This plate closes a robot's connection box and carries everything that plugs in. Datum: x from the middle, y up from the floor line.

- Box rim: 192 × 216 mm, centred at y 157; four M5 screws at x ±89, y 73 and 237.
- Power connector at (0, 102): window 86 × 35, four M4 on 103 × 32.
- Data socket at (−42, 140): hole 20.5, four M3 on a 28 mm circle.
- Earth bolt M6 at (50, 140), with a nut outside.
- Two spare M10 ports at x −82, y 155 and 200, plugged.
- Circuit board behind, centred at (0, 203), on six M3 standoffs at x −60, 0 and 60, 38 above and below its centre.

Cable screens are earthed through the plate. Plugs are pushed and pulled by hand, in coolant splash. Liquid gasket seals the plate to the rim, and thread locker seals the screws and standoffs that go through it. Yearly need: 1,500.

Everything lies in one plane, so a flat laser-cut blank does the job without bending. Mild steel, zinc plated, conducts to the earth bolt and resists splash.

The thickness is 4 mm because the small fixings screw straight into the plate. An M4 gets 4 / 0.7 = 5.7 turns and an M3 gets eight, so no nuts have to be held inside the box. The M10 ports get under three turns, which is enough for plugs that carry no load. The earth bolt has its nut.

The outline is 190 × 214 mm, 1 mm inside the rim all round, with 4 mm corners. The four box screws pass through 5.5 mm holes. The laser cuts the window and all holes in one clamping, and the threads are then tapped in a jig. Tumbling takes the burr off the edges before plating.

The model, in FreeCAD:

```python
"""Connector plate."""

import math
import FreeCAD as App
import Part
from FreeCAD import Vector

CLEAR = {5: 5.5}  # ISO 273 medium


def polar(radius, angle, centre=(0, 0)):
    return centre[0] + radius * math.cos(math.radians(angle)), centre[1] + radius * math.sin(math.radians(angle))


def ring(pcd, count, start=0, centre=(0, 0)):
    return [polar(pcd / 2, start + 360 * k / count, centre) for k in range(count)]


def mirrored(places):
    return [(u, side * v) for u, v in places for side in (1, -1)]


BOX_HALF = 97
BOX_LOW = 48
BOX_HIGH = 266
BOX_RADIUS = 6
BOX_THREADS = [(side * 89, level) for level in (73, 237) for side in (1, -1)]
PLATE_INSET = 2
PLATE_THICK = 4
POWER_INLET, POWER_WINDOW, POWER_SCREWS = (0, 102), (86, 35), (103, 32)  # rectangular connector size 16 B
DATA_INLET, DATA_WINDOW, DATA_SCREWS = (-42, 140), 20.5, 28  # M23 flange socket
EARTH_AT = (50, 140)
BOARD_AT = (0, 203)
BOARD_SCREWS = mirrored([(-60, 38), (0, 38), (60, 38)])
WINDOW_SCREWS = mirrored([(side * POWER_SCREWS[0] / 2, POWER_SCREWS[1] / 2) for side in (1, -1)])
POWER_THREADS = [(POWER_INLET[0] + u, POWER_INLET[1] + v) for u, v in WINDOW_SCREWS]
DATA_THREADS = ring(DATA_SCREWS, 4, 45, DATA_INLET)
PLATE_PORTS = [(-82, level) for level in (155, 200)]  # spare, and plugged
SPACER_THREADS = [(BOARD_AT[0] + u, BOARD_AT[1] + v) for u, v in BOARD_SCREWS]


def rounded_block(low, high, radius):
    """A block as thick as the plate, from corner low to corner high, with rounded upright edges."""
    block = Part.makeBox(high[0] - low[0], high[1] - low[1], PLATE_THICK, Vector(low[0], low[1], 0))
    upright = [e for e in block.Edges if e.BoundBox.ZLength > PLATE_THICK / 2]
    return block.makeFillet(radius, upright)


def holes(places, d):
    """Cylinders through the plate."""
    return [Part.makeCylinder(d / 2, PLATE_THICK, Vector(u, v, 0)) for u, v in places]


plate = rounded_block(
    (-BOX_HALF + PLATE_INSET, BOX_LOW + PLATE_INSET),
    (BOX_HALF - PLATE_INSET, BOX_HIGH - PLATE_INSET),
    BOX_RADIUS - PLATE_INSET,
)
window = rounded_block(
    (POWER_INLET[0] - POWER_WINDOW[0] / 2, POWER_INLET[1] - POWER_WINDOW[1] / 2),
    (POWER_INLET[0] + POWER_WINDOW[0] / 2, POWER_INLET[1] + POWER_WINDOW[1] / 2),
    3,
)

cuts = [window]
cuts += holes(BOX_THREADS, CLEAR[5])
cuts += holes([DATA_INLET], DATA_WINDOW)
cuts += holes(POWER_THREADS, 4)
cuts += holes(DATA_THREADS, 3)
cuts += holes([EARTH_AT], 6)
cuts += holes(SPACER_THREADS, 3)
cuts += holes(PLATE_PORTS, 10)

result = plate.cut(Part.makeCompound(cuts))
Part.show(result)
```
